Job: close the rear of a gearbox and carry the bearing of its input hub. The datum is the housing's rear face; distances run rearward.

The housing offers a 52.01 mm bore, free to 2 mm deep. There a wave washer, 47 to 51.6 mm across, needs a face to push on with 85 N. M4 threads are at (15, 26) mm and its quarter turns. The hub's bearing, 42 × 12 mm outside, lies from 1.5 to 13.5 mm. Its outer ring must slide on fitting but be kept from leaving rearward. The hub is 20 mm across ahead of the bearing.

Behind, at 16.5 mm, follows a plate with a 50 mm recess, 2.5 mm deep. Its M4 screws arrive at (26, 15) mm and quarter turns and reach 8 mm in. The pinion on the hub tolerates 0.05 mm of offset. The motor hangs on this joint: 1.4 kg and 5.2 N m. Splashes reach the outside. 3,000 a year.

Centring decides the shape. A 51.99 mm register, 2 mm long, enters the housing, and a 49.98 mm spigot of the same length carries the next plate. Bearing bore and spigot are turned in one setting and the register true to them, to keep the pinion inside its 0.05 mm.

The loads are small and nothing is pressed in hard, so 6061 is strong enough; it is milled to a 62 mm square, turned and anodised against splashes. The bearing slides into a 42 mm bore against a step of 37 mm bore, and a circlip groove behind it closes the seat. The step also leaves the front end wide enough to push on the wave washer.

The body is 16.5 mm thick. Four counterbored holes take the housing screws with 12 mm of grip, and their heads sink below the rear face. The four M4 threads for the next plate are 10 mm deep and lie between them, so the two sets never meet.

The part in build123d (millimetres):

```python
"""Input cover."""

from build123d import *

EDGE = 0.3
SEAT, SPIGOT_PLAY = 0.01, 0.02  # the housing's bore over the 61808 bearing that slides in it; what comes off the register and the spigot
PITCH = {2: 0.4, 2.5: 0.45, 3: 0.5, 4: 0.7, 5: 0.8}
CLEAR = {2: 2.3, 2.5: 2.9, 3: 3.4, 4: 4.5, 5: 5.5}
BEARINGS = {"6000": (10, 26, 8), "6004": (20, 42, 12), "6202": (15, 35, 11), "6203": (17, 40, 12), "61808": (40, 52, 7)}  # ISO 15, sealed, all with C3 clearance
BORE_RINGS = {35: (37, 1.5, 1.6, 30.2), 40: (42.5, 1.75, 1.85, 34.7), 42: (44.5, 1.75, 1.85, 36.3)}  # DIN 472: groove, thickness, groove's width, inside


def steps(start, *rows):
    """A stepped shaft or bore from (diameter, end) rows: (diameter, from, to) for each step."""
    return [(d, z0, z1) for (d, z1), z0 in zip(rows, [start] + [z for _, z in rows])]


def pinwheel(a, b):
    return [(a, b), (-b, a), (-a, -b), (b, -a)]


SPIGOT_D = 50
INPUT_X = -40
ADAPTER_X = -23.5
HUB_X = -41.5
TAIL_D, TAIL_OD, TAIL_W = BEARINGS["61808"]
REGISTER_L = 2
REGISTER_D = TAIL_OD + SEAT
INPUT_SCREWS, ADAPTER_SCREWS, PLATE_GRIP, PLATE_THREAD, PLATE_SINK_D = pinwheel(15, 26), pinwheel(26, 15), 12, 10, 7.5
IN_D, IN_OD, IN_W = BEARINGS["6004"]
HUB_NOSE = 3
PLATE_SQUARE = 62
PLATE_CORNER_D = 80
INPUT_L = ADAPTER_X - INPUT_X
PLATE_BORE_D = 37
IN_BEARING_Z = HUB_X + HUB_NOSE - INPUT_X
INPUT_OUTSIDE = steps(-REGISTER_L, (REGISTER_D - SPIGOT_PLAY, 0), (PLATE_CORNER_D, INPUT_L), (SPIGOT_D - SPIGOT_PLAY, INPUT_L + REGISTER_L))
INPUT_BORE = steps(-REGISTER_L, (PLATE_BORE_D, IN_BEARING_Z), (IN_OD, INPUT_L + REGISTER_L))
FROM_TOP = (Align.CENTER, Align.CENTER, Align.MAX)


def contour(rows, edge=EDGE, inside=False):
    """The (diameter, z) corners of a stepped shaft or bore, its outer corners broken."""
    way, corners = (-1 if inside else 1), []
    for k, (d, z0, z1) in enumerate(rows):
        for z, along, next_to in ((z0, 1, k - 1), (z1, -1, k + 1)):
            rise = way * (d - rows[next_to][0]) / 2 if 0 <= next_to < len(rows) else 4 * edge
            size = max(min(edge, round(rise - 0.3, 1)), 0)
            corners += [(d - way * 2 * size, z), (d, z + along * size)][::along] if size else [(d, z)]
    return corners


def half_section(corners):
    """What lies between a contour and the axis."""
    with BuildSketch(Plane.XZ) as sketch:
        with BuildLine():
            Polyline((0, corners[0][1]), *[(d / 2, z) for d, z in corners], (0, corners[-1][1]), close=True)
        make_face()
    return sketch.sketch


def shaft(rows, edge=EDGE):
    return half_section(contour(rows, edge))


def bore(rows, edge=EDGE):
    return half_section(contour(rows, edge, inside=True))


def ring(inner, outer, z0, z1):
    with BuildSketch(Plane.XZ) as sketch:
        with Locations((inner / 2, z0)):
            Rectangle((outer - inner) / 2, z1 - z0, align=Align.MIN)
    return sketch.sketch


def drill_depth(size, depth):
    """How deep the full diameter of the tap drill goes under a blind thread."""
    return depth + 2 * PITCH[size]


def drilled(d, depth):
    """Blind holes at the active locations, into the material along -z."""
    Cylinder(d / 2, depth, align=FROM_TOP, mode=Mode.SUBTRACT)
    with Locations((0, 0, -depth)):
        Cone(0, d / 2, 0.3 * d, align=FROM_TOP, mode=Mode.SUBTRACT)


def tapped(size, depth):
    Cylinder(size / 2, depth, align=FROM_TOP, mode=Mode.SUBTRACT)
    drilled(size - PITCH[size], drill_depth(size, depth))


def plate_outline():
    with BuildSketch() as sketch:
        Rectangle(PLATE_SQUARE, PLATE_SQUARE)
        Circle(PLATE_CORNER_D / 2, mode=Mode.INTERSECT)
    return sketch.sketch


groove_d, _, groove_w, _ = BORE_RINGS[IN_OD]
with BuildPart() as cover:
    extrude(plate_outline(), INPUT_L)
    chamfer(cover.edges().group_by(Axis.Z)[0] + cover.edges().group_by(Axis.Z)[-1], EDGE)
    revolve(shaft([INPUT_OUTSIDE[0], (PLATE_SQUARE - 2, 0, INPUT_L), INPUT_OUTSIDE[2]]), Axis.Z)
    revolve(bore(INPUT_BORE), Axis.Z, mode=Mode.SUBTRACT)
    revolve(ring(0, groove_d, IN_BEARING_Z + IN_W, IN_BEARING_Z + IN_W + groove_w), Axis.Z, mode=Mode.SUBTRACT)
    with Locations(*[(x, y, INPUT_L) for x, y in INPUT_SCREWS]):
        CounterBoreHole(CLEAR[4] / 2, PLATE_SINK_D / 2, INPUT_L - PLATE_GRIP)
    with Locations(*[(x, y, INPUT_L) for x, y in ADAPTER_SCREWS]):
        tapped(4, PLATE_THREAD)

result = cover.part
```
